Behind a motor's rotor core, one part has to close the core, carry a sensor magnet and offer metal for balancing. The core ends at z = 0; it is 48 mm across, with magnets on it from 48.06 to 54 mm that may stand slightly proud. The shaft is 21.03 mm across here, with a groove on +X, 5 wide, whose floor lies 9 mm from the axis. The sensor magnet is a ring 53 outside, 43 bore and 3 thick, with eight poles on its rear face that must keep their angle to the rotor; a sensor board begins at z = 20.4. Winding heads of 56.6 mm bore surround it. It runs at up to 3,000 rpm and may reach 130 °C; 2,000 a year.

Steel would draw flux from the rotor's magnets toward the sensors, so I turn it from aluminium 6061. The 21 mm bore is a 0.03 mm press on the shaft. Aluminium grows faster than steel and the press weakens with heat, so an M5 set screw at z = 7 bears on the floor of the shaft's groove and keeps the angle.

The front face touches the core over 46 mm only and is relieved by 0.8 mm beyond that, so a proud magnet can't tilt the hub or be crushed. The body is 53 mm across up to z = 14.5, which leaves 1.8 mm to the winding heads and a thick rim to drill for balance.

Behind it a 42.94 mm spigot centres the ring magnet, with 0.06 mm for adhesive. The magnet ends flush at z = 17.5, which leaves 2.9 mm to the board for the sensors and their gap.

The model, in OpenSCAD:

```openscad
// Sensor hub. Closes the rotor core at the rear, takes the balancing drill and carries the sensor magnet; a set screw in the shaft's groove holds it when it is hot.

$fn = 96;
eps = 0.01;

BOND = 0.06;  // room for adhesive on a diameter
LEAD = 0.5;  // lead-in chamfer
EDGE = 0.3;  // broken edge
END_RING_D = 53;
SENSOR_HUB_BORE = 21;
SENSOR_HUB_L = 17.5;
SENSOR_BORE = 43;
SENSOR_T = 3;
HUB_FACE_D = 46;  // the hub bears on the core, never on the magnets
HUB_RELIEF = 0.8;
SET_SCREW = 5;
SET_SCREW_Z = 7;
SENSOR_SEAT_Z = SENSOR_HUB_L - SENSOR_T;

// Corners as [diameter, z] or [diameter, z, chamfer]
SENSOR_HUB_OUTSIDE = [
    [HUB_FACE_D, 0],
    [HUB_FACE_D, HUB_RELIEF],
    [END_RING_D, HUB_RELIEF, EDGE],
    [END_RING_D, SENSOR_SEAT_Z, EDGE],
    [SENSOR_BORE - BOND, SENSOR_SEAT_Z],
    [SENSOR_BORE - BOND, SENSOR_HUB_L, EDGE]
];
SENSOR_HUB_INSIDE = [
    [SENSOR_HUB_BORE, SENSOR_HUB_L, EDGE],
    [SENSOR_HUB_BORE, 0, LEAD]
];

function radial(p) = [p[0] / 2, p[1]];

// The point at a distance from a towards b
function towards(a, b, distance) = a + (b - a) * distance / norm(b - a);

// The corners of a closed [diameter, z] outline as [radius, z], each chamfered one as two.
function chamfered(points) = let (n = len(points)) [
    for (i = [0 : n - 1])
        let (p = points[i], corner = radial(p))
        if (len(p) > 2)
            for (j = [i + n - 1, i + 1])
                towards(corner, radial(points[j % n]), p[2])
        else
            corner
];

// A turned piece, revolved about Z.
module turned(outside, inside) {
    rotate_extrude()
        polygon(chamfered(concat(outside, inside)));
}

difference() {
    turned(SENSOR_HUB_OUTSIDE, SENSOR_HUB_INSIDE);

    translate([0, 0, SET_SCREW_Z])
        rotate([0, 90, 0])
            cylinder(d = SET_SCREW, h = END_RING_D / 2 + eps);
}
```
